The left gearmotor of a tracked robot weighs 1.35 kg and is bolted to the hull's side wall by its outer face only; this piece ties its inner face to the floor so that it can't nod or twist. With the datum on the ground under the hull's middle (x left, y rearward, z up), that face is at x 47.48, with a 32 mm pilot on the axis y 251, z 105 and three M5 threads on a 24 radius at 30, 150 and 270° from the y axis towards z. The floor's top is at z 49.2 and flat only as far as y 242, the output torque peaks at 7.5 N m, and the floor's screws are M4 from below at x 35.5, y 209 and 229. Five a year are enough.

One laser-cut steel angle, 1.21 thick with a single bend, reaches from gearbox to floor. It is stiff in its own plane, where the torque acts, and gives a little across it, so it doesn't force the gearbox out of line with the wall.

The upper end is a ring of 30 radius round the shaft's axis, with a 32.2 hole over the pilot and three 5.5 holes for the M5 screws. The foot can't stand straight below, because the floor turns up at y 242. It lies ahead instead, from y 200 to 238, and the upright leans back to the ring.

If this piece alone took the peak torque, the foot's middle, 32 ahead of the axis, would see 7.5 / 0.032 = 234 N, which two M4 screws hold easily. They go into nuts pressed into the foot, so nobody has to hold a nut under the motor. The piece is zinc plated.

CAD program (OpenSCAD, mm):

```openscad
// Left motor bracket. Ties the gearbox's inner face to the floor.

$fn = 96;
eps = 0.01;

THIN = 1.21;
THICK = 1.52;
STEEL_R = 1.5;
CLEAR_5 = 5.5;
CLINCH_HOLE = 5.4;
HULL_X = 125;
BELLY_Z = 48;
WALL_X = HULL_X - THICK;
FLOOR_Z = BELLY_Z + THIN;
SPROCKET = [251, 105];
HOUSING_L = 32;
HOUSING_X = WALL_X - HOUSING_L;
GEARBOX_BOLT_R = 24;
GEARBOX_W = 44;
GEARBOX_PILOT = 32;
BRACKET_X = HOUSING_X - GEARBOX_W;
BRACKET_FOOT = 19;
BRACKET_Y = [200, 238];
BRACKET_SCREWS = [for (y = [BRACKET_Y[0] + 9, BRACKET_Y[1] - 9]) [BRACKET_X - 12, y]];

function polar(r, angle, centre = [0, 0]) = centre + r * [cos(angle), sin(angle)];

function ring_of(r, count, start, centre = [0, 0]) =
    [for (k = [0 : count - 1]) polar(r, start + 360 * k / count, centre)];

function arc(r, start, end, centre = [0, 0]) =
    let (steps = ceil($fn * abs(end - start) / 360))
    [for (k = [0 : steps]) polar(r, start + (end - start) * k / steps, centre)];

GEARBOX_BOLTS = ring_of(GEARBOX_BOLT_R, 3, 30, SPROCKET);

front = BRACKET_Y[0];
rear = BRACKET_Y[1];
knee = FLOOR_Z + 10;

// The section of the bent sheet: x is the robot's x, y its z.
module folded() {
    bend = [BRACKET_X - THIN - STEEL_R, FLOOR_Z + THIN + STEEL_R];
    polygon(concat(
        [[BRACKET_X - BRACKET_FOOT, FLOOR_Z]],
        arc(STEEL_R + THIN, -90, 0, bend),
        [[BRACKET_X, knee], [BRACKET_X - THIN, knee]],
        arc(STEEL_R, 0, -90, bend),
        [[BRACKET_X - BRACKET_FOOT, FLOOR_Z + THIN]]
    ));
}

// The gearbox plate: x is the robot's y, y its z.
module plate() {
    difference() {
        polygon(concat(
            [[front, knee], [front, knee - eps], [rear, knee - eps], [rear, knee]],
            arc(30, -60, 155, SPROCKET)
        ));
        translate(SPROCKET) circle(GEARBOX_PILOT / 2 + 0.1);
        for (p = GEARBOX_BOLTS)
            translate(p) circle(CLEAR_5 / 2);
    }
}

module bracket() {
    difference() {
        union() {
            translate([0, rear, 0])
                rotate([90, 0, 0])
                    linear_extrude(rear - front) folded();
            translate([BRACKET_X - THIN, 0, 0])
                rotate([90, 0, 90])
                    linear_extrude(THIN) plate();
        }
        for (p = BRACKET_SCREWS)
            translate([p[0], p[1], FLOOR_Z - eps])
                cylinder(r = CLINCH_HOLE / 2, h = THIN + 2 * eps);
    }
}

bracket();
```
